A prosthetic thumb presses things against the fingers and needs a soft, grippy body round its metal core. 20 a year.

From the thumb's hinge axle, z outward, y to the back:
- The core is a strip 6.5 mm wide and 3.2 mm thick, centred at y = -0.4 mm. It runs straight to z = 42 mm, then bends 34 degrees toward the palm and goes on for 26 mm.
- Behind the hinge sits its drive, round, reaching y = 19.5 mm. The thumb should carry on from it without a ledge.
- A bleed screw on the drive's end face has its head at z = 12.5 mm and must come out 3.5 mm with the body in place.

The thumb may reach z = 80 mm. It holds 0.5 kg against a finger, and it gets sweat, soap and -5 to 40 °C at work, -10 to 50 °C in store. It must never slip on its core.

I choose silicone, because it grips, is soft on glass and skin, and bears soap. It is moulded straight round the core, since a sleeve pulled over afterwards could creep. The core's 34 degree bend hinders the body but doesn't lock it, for silicone is soft enough to stretch round the bend, and it doesn't bond to smooth metal by itself. So the core must be degreased and coated with the silicone's own primer, from z = 19 mm to its end, before the body is moulded: that bond is what keeps it from slipping.

The body begins at z = 19 mm, so the bleed screw comes out with 3 mm to spare. There it is 16 mm wide and 23 mm deep, from y = -4.2 to 19 mm, which meets the height of the drive behind the hinge. It then narrows to 11 mm by 10 mm near the end and follows the core's bend, leaning 36 degrees toward the palm.

Along the middle of the gripping side the silicone is about 2 mm thick at the root and about 3 mm or more toward the end, where the thumb does its work. Over the core's two long edges it is thinner, about 1 mm at the root and 1.5 mm near the end, so these edges must be free of burrs before moulding. A rounded dome covers the core's end with over 5 mm, so that the metal isn't felt in a pinch. The thumb reaches z = 69 mm.

CAD program (CadQuery, mm):

```python
"""Thumb tip."""

import math
import cadquery as cq

BAR_W, BAR_T = 6.5, 3.2
HINGE_T = 4
BAR_Y = (BAR_T - HINGE_T) / 2  # the bars lie flush with the palm side of the hinges
SOCKET_FROM = 3.5
THUMB_CORE = (42, 34, 26)  # knee, bend, length beyond the knee
THUMB_TIP = ([(19, 7.4, 0, 8, 11.6), (30, 5.6, 2, 8, 10), (43.5, 1, 18, 8, 8.2), (54, -7.4, 34, 7, 7), (63, -14, 36, 5.5, 5)], 6.5)


def polar(radius, angle):
    return radius * math.cos(math.radians(angle)), radius * math.sin(math.radians(angle))


def tip_core(knee, bend, length):
    """A bent strip, drawn from the side."""
    lean = math.tan(math.radians(bend / 2))
    faces = []
    for y in (-BAR_T / 2, BAR_T / 2):
        dz, dy = polar(length + y * lean, bend)
        faces.append([(BAR_Y + y, SOCKET_FROM), (BAR_Y + y, knee + y * lean), (BAR_Y + y - dy, knee + y * lean + dz)])
    (_, inner, tip_in), (_, outer, tip_out) = faces
    core = cq.Workplane("YZ").polyline(faces[0] + faces[1][::-1]).close().extrude(BAR_W / 2, both=True)
    for corner, r in ((inner, 4.6 - BAR_T / 2), (outer, 4.6 + BAR_T / 2), (tip_in, 1.2), (tip_out, 1.2)):
        core = core.edges(cq.selectors.NearestToPointSelector((0, *corner))).fillet(r)
    return core


def tip_sections(rows, dome, count=20):
    """Sections at even steps along a smooth curve through the rows, closed by the dome."""
    ends = [[2 * a - b for a, b in zip(rows[0], rows[1])], *rows, [2 * a - b for a, b in zip(rows[-1], rows[-2])]]
    fine = []
    for p, q, r, s in zip(ends, ends[1:], ends[2:], ends[3:]):
        for t in (k / 40 for k in range(40)):
            fine.append([b + t * (c - a + t * (2 * a - 5 * b + 4 * c - d + t * (3 * (b - c) + d - a))) / 2 for a, b, c, d in zip(p, q, r, s)])
    z, y, tilt, wide, deep = rows[-1]
    for a in range(84):
        across, along = polar(1, a)
        dz, dy = polar(dome * along, tilt)
        fine.append([z + dz, y - dy, tilt, wide * across, deep * across])
    run = [0]
    for a, b in zip(fine, fine[1:]):
        run.append(run[-1] + math.hypot(b[0] - a[0], b[1] - a[1], b[3] - a[3]))
    return [min(zip(run, fine), key=lambda f: abs(f[0] - run[-1] * k / (count - 1)))[1] for k in range(count)]


def tip_skin(rows, dome):
    sections = []
    for z, y, tilt, wide, deep in tip_sections(rows, dome):
        plane = cq.Plane(cq.Location((0, y, z), (1, 0, 0), tilt))
        points = [plane.toWorldCoords((polar(wide, a)[0], polar(deep, a)[1])) for a in range(30, 390, 30)]
        edge = cq.Edge.makeSpline(points, periodic=True, parameters=list(range(13)))
        sections.append(cq.Wire.assembleEdges([edge]))
    return cq.Workplane(obj=cq.Solid.makeLoft(sections))


result = tip_skin(*THUMB_TIP).cut(tip_core(*THUMB_CORE))
```
